This part is the moving table of a small pneumatic slide. It carries the tool, rides on a ball carriage and is pushed by a rod below the carriage.

Measure from the tool's front plane and the slide's base. The carriage's middle is 28.5 mm back and its top 34 mm up. It is 12 mm wide and 16.2 mm long, with two M2 threads 8 mm apart across, 1.5 mm deep. The rod axis is 14.5 mm up. The rod holds the table between two hexagon flanges, with 4.5 mm sleeves filling 2.6 mm between them. The table needs 0.1 mm of float along the rod and 0.25 mm all round. The front flange is 7 mm across flats and 2.4 mm thick, is tightened with a socket, and must stay below the tool plane.

The fixed body is 16 mm wide and 31.5 mm high, and starts 8.8 mm back when retracted. The carriage's rail starts there too. It is 5 mm wide and its top is 32 mm up. Tools use M3 threads: 9 × 10 mm on top, 9 × 15 mm in front about the rod axis. Height limit 43 mm. A 0.85 kg load stops with 37 N at the top. We need 1,500 a year.

The load sits above the body and the rod pulls in front of it, which makes an L. I extrude that L in 6063-T6 with a 45° web in the inner corner, saw it to 15 mm wide, mill it and anodise it.

A relief 12.1 mm wide locates the carriage sideways. It is open to the rear, so the table slides on from the front. Over the carriage the plate is 5 mm thick. The blow and the load's weight bend it with about 1 N m. Between and beside the two screw counterbores 6.6 mm of its width keeps the full thickness: 1000/(6.6·5²/6) = 36 MPa.

The leg is 5.5 mm thick. A recess 3 mm deep leaves 2.5 mm between the flanges, which gives the 0.1 mm of float, and puts the front flange 0.6 mm below the tool plane. At 11.5 mm across, it leaves 1.7 mm round the hexagon's corners for a thin socket. The eye is 5 mm, 0.25 mm clear of the sleeves all round. The table stays 1 mm above the body's walls and 0.5 mm above the rail.

The part in CadQuery (millimetres):

```python
"""Table 6."""

import math
import cadquery as cq

BORES = (6, 10, 16)


def by_bore(*values):
    """One value for each of the 6, 10 and 16 mm slides."""
    return dict(zip(BORES, values))


TAP_DRILL = {2: 1.6, 2.5: 2.05, 3: 2.5, 4: 3.3, 5: 4.2}
THREAD_SINK = 1.2  # countersink at a thread's mouth, in diameters
DRILL_POINT = 140
BREAK = 0.3  # chamfer on edges, and lead-in on mouths
CAP_HOLE = {2: (2.4, 4.2), 3: (3.4, 6)}  # clearance hole and counterbore
BODY_H = by_bore(31.5, 38, 43.5)
AXIS_Z = by_bore(14.5, 16.5, 19)
FIX_M = by_bore(3, 4, 4)  # tool threads in the table's top and front
RAIL_Z = by_bore(28, 33, 37.5)
GUIDE_M = by_bore(2, 2, 3)
GUIDE_H = by_bore(6, 8, 10)  # rail's underside to carriage's top
GUIDE_PLAY = 0.1  # of the carriage in its relief
CARRIAGE_W = by_bore(12, 17, 20)
CARRIAGE_HOLES = by_bore((0, 8), (8, 12), (10, 15))  # along, across
TABLE_L = by_bore(42, 49, 58)
TABLE_W = by_bore(15, 19, 24)
TABLE_TOP = by_bore(39, 47, 53.5)
TABLE_CLEAR = 1  # over the body's walls and over the base
LEG_T = by_bore(5.5, 7.5, 10)
WEB = by_bore(2.2, 3, 3)  # across the inner corner
WEB_R = 2
HEEL = by_bore(0.4, 1, 1)  # chamfer under the rear end
CARRIAGE_FROM_FRONT = by_bore(28.5, 36.5, 42)
RELIEF_FROM_FRONT = by_bore(19.8, 24, 26.8)
RELIEF_R = by_bore(1.7, 2.2, 1.7)
TABLE_CBORE_DEPTH = by_bore(2.3, 2, 3.5)
TOP_FROM_FRONT = by_bore((8, 18), (11, 21), (14, 24))
TOP_DEPTH = by_bore(5, 6, 6)
TOOL_ACROSS = by_bore(9, 11, 16)
FRONT_HIGH = by_bore(15, 18, 26)
RECESS_D = by_bore(11.5, 15.5, 20.5)
RECESS_DEPTH = by_bore(3, 3.5, 4.5)
SLEEVE_D = by_bore(4.5, 5.5, 7)
FLOAT_ACROSS = 0.5
UNDER_Z = {b: BODY_H[b] + TABLE_CLEAR for b in BORES}
CARRIAGE_Z = {b: RAIL_Z[b] + GUIDE_H[b] for b in BORES}


def hole(outline):
    """The room of a round hole that is sunk from z = 0, from its outline of (diameter, z)."""
    points = [(0, outline[0][1])] + [(d / 2, z) for d, z in outline]
    if outline[-1][0]:
        points.append((0, outline[-1][1]))
    return cq.Workplane("XZ").polyline(points).close().revolve(360, (0, 0, 0), (0, 1, 0)).val()


def point_length(d):
    return d / 2 / math.tan(math.radians(DRILL_POINT / 2))


def sunk(d, by=BREAK):
    """Outline of a hole's chamfered mouth."""
    return [(d + 2 * by, 0), (d, -by)]


def pointed(d, depth):
    """Outline of a drilled hole's end."""
    return [(d, -depth), (0, -depth - point_length(d))]


def thread_mouth(m):
    return sunk(m, (THREAD_SINK - 1) * m / 2)


def tapped(m, depth, drilled):
    """The room of a thread with its countersink and its core hole."""
    return hole([*thread_mouth(m), (m, -depth), (TAP_DRILL[m], -depth), *pointed(TAP_DRILL[m], drilled)])


def carriage_holes(b):
    """(x, y) from the carriage's middle; the smallest has one row."""
    along, across = CARRIAGE_HOLES[b]
    return [(x, side * across / 2) for x in sorted({-along / 2, along / 2}) for side in (-1, 1)]


def top_holes(b):
    """(x, y) in the table's top."""
    return [(-x, side * TOOL_ACROSS[b] / 2) for x in TOP_FROM_FRONT[b] for side in (-1, 1)]


def front_holes(b):
    """(y, z) in the table's front."""
    return [(side * TOOL_ACROSS[b] / 2, AXIS_Z[b] + up * FRONT_HIGH[b] / 2) for up in (-1, 1) for side in (-1, 1)]


def table_outline(b):
    """Corners of the L in (x, z), from the lower front; the front face lies at x = 0."""
    leg, under, rear = -LEG_T[b], UNDER_Z[b], -TABLE_L[b]
    return [(0, TABLE_CLEAR), (0, TABLE_TOP[b]), (rear, TABLE_TOP[b]), (rear, under + HEEL[b]), (rear + HEEL[b], under),
            (leg - WEB[b], under), (leg, under - WEB[b]), (leg, TABLE_CLEAR)]


b = 6

clear, cbore = CAP_HOLE[GUIDE_M[b]]
web = table_outline(b)[5:7]
table = (
    cq.Workplane("XZ")
    .polyline(table_outline(b))
    .close()
    .extrude(TABLE_W[b] / 2, both=True)
    .edges("|Y")
    .filter(lambda e: any(math.dist((e.Center().x, e.Center().z), p) < 0.01 for p in web))
    .fillet(WEB_R)
    .edges(">Z or >X")
    .chamfer(BREAK)
)
top = cq.Workplane("XY", origin=(0, 0, TABLE_TOP[b]))
front = cq.Workplane("YZ")

# Relief that seats and guides the carriage, open to the rear
relief = (
    cq.Workplane("XY", origin=(-RELIEF_FROM_FRONT[b] - TABLE_L[b] / 2, 0, CARRIAGE_Z[b]))
    .rect(TABLE_L[b], CARRIAGE_W[b] + GUIDE_PLAY)
    .extrude(-GUIDE_H[b])
    .edges("|Z")
    .fillet(RELIEF_R[b])
)
table = table.cut(relief)
floor = -TABLE_CBORE_DEPTH[b]
screw_room = hole([*sunk(cbore), (cbore, floor), (clear, floor), (clear, -GUIDE_H[b])])
table = table.cut(
    top.pushPoints([(x - CARRIAGE_FROM_FRONT[b], y) for x, y in carriage_holes(b)]).eachpoint(screw_room, True)
)

# Tool threads in the top and in the front; their core holes go through
top_thread = tapped(FIX_M[b], TOP_DEPTH[b], TABLE_TOP[b] - UNDER_Z[b] + WEB[b])
table = table.cut(top.pushPoints(top_holes(b)).eachpoint(top_thread, True))
front_thread = hole([*thread_mouth(FIX_M[b]), (FIX_M[b], -LEG_T[b])])
table = table.cut(front.pushPoints(front_holes(b)).eachpoint(front_thread, True))

# Recess for the rod nut and eye for the two sleeves
eye, floor = SLEEVE_D[b] + FLOAT_ACROSS, -RECESS_DEPTH[b]
recess = hole([*sunk(RECESS_D[b]), (RECESS_D[b], floor), (eye + 2 * BREAK, floor), (eye, floor - BREAK), (eye, -LEG_T[b])])
table = table.cut(front.pushPoints([(0, AXIS_Z[b])]).eachpoint(recess, True))

result = table
```
